When a sprung wheel of a delivery robot hangs free, its arm must end its droop softly at about 9°; this part is that lower stop. It sits on a steel plate, round an upright 10 mm rod. The arm pivots 63 mm ahead of the rod's axis and 15 mm above the plate. When level, its flat underside lies 18 mm above the plate, and it has a slot 12 mm wide and 22 mm long round the rod. The arm is 34 mm wide. The plate has a window for wheel and axle, whose edges lie 15 mm beside the rod's axis and, under the arm, 29 mm behind it. The hanging arm presses down with about 200 N. The part must stay in place without attention, among damp and dirt. 4,000 a year.

A soft collar on the rod does the job, so I cut rings from natural rubber tube of 60 Shore A. No mould is needed for so plain a shape.

The height follows from the arm at 7.4°, where it first touches, so that the rubber has room to give way before the arm rests. Over the ring's rear edge, 77 mm from the pivot, the underside then stands 15 + 3/cos 7.4° − 77 × tan 7.4° = 8 mm above the plate. That is the ring's length, and it leaves 10 mm free under the level arm.

The outside is 28 mm, so that rubber stands all round the slot; it ends 1 mm short of the window beside the rod. On a ring of 20 mm outside and 6.5 mm long, which the arm would meet at 9°, only the two sides beyond the 12 mm slot would carry, about 90 mm² together, so 200 N would give some 2.2 MPa on average, and more at the rear, which the tilted arm meets first. That is too much: rubber of 60 Shore A, with a modulus of about 4 MPa, gives way by a third, or 2 mm, which would let the arm down to some 12°. Before that, at 11°, it lands hard on the window's edge, 92 mm from the pivot, where 15 + 3/cos 11° − 92 × tan 11° leaves next to nothing. So the smaller ring would miss the soft stop at 9° by about 2°. The ring of 28 mm has about 380 mm² round the slot. At 10° the tilted arm would press the rear 270 mm² of it, by a fifth of its length on average, which takes 4 × 0.2 × 270 = some 220 N; at 9° it takes less than half of that. So under 200 N the arm rests between 9° and 10°, and even at 10° it clears the window's edge by 15 + 3/cos 10° − 92 × tan 10° = 1.8 mm. A 9.6 mm bore grips the 10 mm rod without glue.

CAD program (build123d, mm):

```python
"""Stop ring."""

import math
from build123d import *

PLATE_Z = 30
PLATE_T = 6
PLATE_TOP = PLATE_Z + PLATE_T
PIVOT_Y = -105
BEAM_AF = 30
PIVOT_Z = PLATE_TOP + BEAM_AF / 2
BLOCK_NECK = (54, 70)
TOUCH = 7.4  # degrees of droop at which the arm meets the ring; the rubber, of 60 Shore A, brings it to rest between 9 and 10
ROD_Y = -42
ON_BASE = (Align.CENTER, Align.CENTER, Align.MIN)


def block_height(z, y, turn):
    """The height above the floor, at y, of the arm's face that is drawn at z, with the arm turned up by turn."""
    return round(PIVOT_Z + (z - PIVOT_Z) / math.cos(math.radians(turn)) + (y - PIVOT_Y) * math.tan(math.radians(turn)), 1)


def tube(outside, bore, length):
    with BuildPart() as ring:
        Cylinder(outside / 2, length, align=ON_BASE)
        Hole(bore / 2)
    return ring.part


STOP_RING = (28, 9.6, block_height(BLOCK_NECK[0], ROD_Y + 14, -TOUCH) - PLATE_TOP)

result = tube(*STOP_RING)
```
